This part carries a 40 mm square motor and lets it move to tension a belt. Its datum is the lower face of two bracket blocks, each 8 mm thick and 76 mm long, 34 mm either side of the motor's axis, with M4 threads 52 mm apart whose middle lies 3.9 mm from that axis toward the driven pulley; the motor has a 22 mm pilot 4 mm high and four M3 threads 7 mm deep on a 31 mm square, and from its running place must slide 7 mm toward that pulley and 2 mm away. The belt pulls 130 N, 8.5 mm above the datum, its lower edge runs 4 mm above it and the motor's pulley starts 1.5 mm above it, while the motor's rear shaft needs all the floor clearance it can get; three are needed a year.

The plate should be thin, because every millimetre lowers the motor. At 4 mm it equals the pilot's height, so the pilot ends flush under the turning pulley. The M3 screws are countersunk, which keeps the full 4 mm free under the belt.

The outline is 76 × 76 mm, so it covers both blocks. Four slots, 4.5 mm wide with 9 mm of travel, give the 7 mm inward and 2 mm outward. They are set 2.5 mm off the screws' running place to split the travel that way. Washers under the M4 heads bridge them.

The pilot's bore is 22.2 mm. That is loose enough for easy assembly, since the belt's tension sets the motor's place in any case. Outline, bore, slots and countersinks are milled from 6061-T6 plate in one set-up.

CAD program (build123d, mm):

```python
"""Motor plate. The motor's axis is z, and +x points to the driven pulley; z = 0 is the face on the motor, and the blocks' lower face lies at z = 4."""

import math
from build123d import *

CLEAR = {2.5: 2.9, 3: 3.4, 4: 4.5, 5: 5.5, 6: 6.6, 8: 9}  # clearance holes
COUNTERSINK = {3: 6.8, 6: 13.5}  # for ISO 10642
BRACKET_X = -117
BRACKET_L = 76
BRACKET_W = 76
BRACKET_T = 8
BRACKET_Y = (BRACKET_W - BRACKET_T) / 2
BRACKET_FOOT_PITCH = 52
MOTOR_PLATE_T = 4
BELT_SLACKEN, BELT_TAKE_UP = 7, 2  # the motor plate slides so far in, to take the belt over the flanges, and so far out
BELT_PITCH = 5
BELT_TEETH = 88
BIG_TEETH = 60
SMALL_TEETH = 15
BIG_R, SMALL_R = (n * BELT_PITCH / (2 * math.pi) for n in (BIG_TEETH, SMALL_TEETH))


def belt_centres():
    """The distance between the pulleys at which the belt is taut."""
    c = 100.0
    for _ in range(20):
        a = math.asin((BIG_R - SMALL_R) / c)
        c = (BELT_TEETH * BELT_PITCH - BIG_R * (math.pi + 2 * a) - SMALL_R * (math.pi - 2 * a)) / (2 * math.cos(a))
    return c


MOTOR_X = -belt_centres()
MOTOR_PILOT_D = 22
MOTOR_SCREW_PITCH = 31


def grid(pitch_x, pitch_y, x=0, y=0):
    return [(x + i * pitch_x / 2, y + j * pitch_y / 2) for i in (-1, 1) for j in (-1, 1)]


BRACKET_FOOT_SCREWS = grid(BRACKET_FOOT_PITCH, 2 * BRACKET_Y, BRACKET_X)
MOTOR_SCREWS = grid(MOTOR_SCREW_PITCH, MOTOR_SCREW_PITCH)
MOTOR_PLATE_SLOTS = [(x - MOTOR_X + (BELT_TAKE_UP - BELT_SLACKEN) / 2, y) for x, y in BRACKET_FOOT_SCREWS]
MOTOR_PILOT_ROOM = 0.2  # round the motor's pilot

with BuildPart() as plate:
    with BuildSketch():
        with Locations((BRACKET_X - MOTOR_X, 0)):
            Rectangle(BRACKET_L, BRACKET_W)
        Circle((MOTOR_PILOT_D + MOTOR_PILOT_ROOM) / 2, mode=Mode.SUBTRACT)
        with Locations(*MOTOR_PLATE_SLOTS):
            SlotCenterToCenter(BELT_SLACKEN + BELT_TAKE_UP, CLEAR[4], mode=Mode.SUBTRACT)
    extrude(amount=MOTOR_PLATE_T)
    with Locations(*[(x, y, MOTOR_PLATE_T) for x, y in MOTOR_SCREWS]):
        CounterSinkHole(CLEAR[3] / 2, COUNTERSINK[3] / 2, counter_sink_angle=90)

result = plate.part
```
